A flat diesel tank lies in the skid of a generator set. It consists of a folded tub and a lid, both 3 mm steel, and needs a wall at each end.
- The tub is 1,274 mm wide inside, with an inner bend radius of 3 mm along both lower edges.
- The lid's underside is 206 mm above the tub's inner floor.
- Tub and lid run on 6 mm beyond the wall's outer face.
- Fuel can stand 460 mm above the tank floor in the filler hose, which gives 3.8 kPa.
- The joint must stay tight to diesel for the life of the set, on rough sites and in wet surroundings.
- No pipe or fitting passes through this wall.
- Build rate: 400 a year.

This wall only has to hold fuel and weld well, so it is a flat plate of 3 mm S235, cut by laser with no bends. It measures 1,274 x 206 mm and fills the tub's section.

The two lower corners are rounded to 3 mm to follow the tub's bends, since a square corner would foul them. The upper corners are square, because the tub's sides are straight there.

I leave out a welding flange. Tub and lid run 6 mm past the plate, and that ledge takes a fillet weld all round from outside.

For strength I take a strip that spans the 206 mm from floor to lid: 0.0038 x 206² / 8 = 20 N mm per mm of width, over a section modulus of 3² / 6 = 1.5 mm², is 13 N/mm². The thickness also equals that of the sheets it is welded to. The welded tank is tested for leaks, then painted outside.

The model, in FreeCAD:

```python
"""Tank end. z = 0 is the underside of the tub, 3 mm below its inner floor."""

import FreeCAD as App
import Part
from FreeCAD import Vector

TANK_HALF = 640
TANK_H = 212
TANK_T = 3

half, top = TANK_HALF - TANK_T, TANK_H - TANK_T
part = Part.makeBox(TANK_T, 2 * half, top - TANK_T, Vector(0, -half, TANK_T))

# the two bottom corners, along X
corners = [
    e for e in part.Edges
    if abs(e.CenterOfMass.x - TANK_T / 2) < 1e-4 and abs(e.CenterOfMass.z - TANK_T) < 1e-4
]
part = part.makeFillet(TANK_T, corners)

result = part
Part.show(result)
```
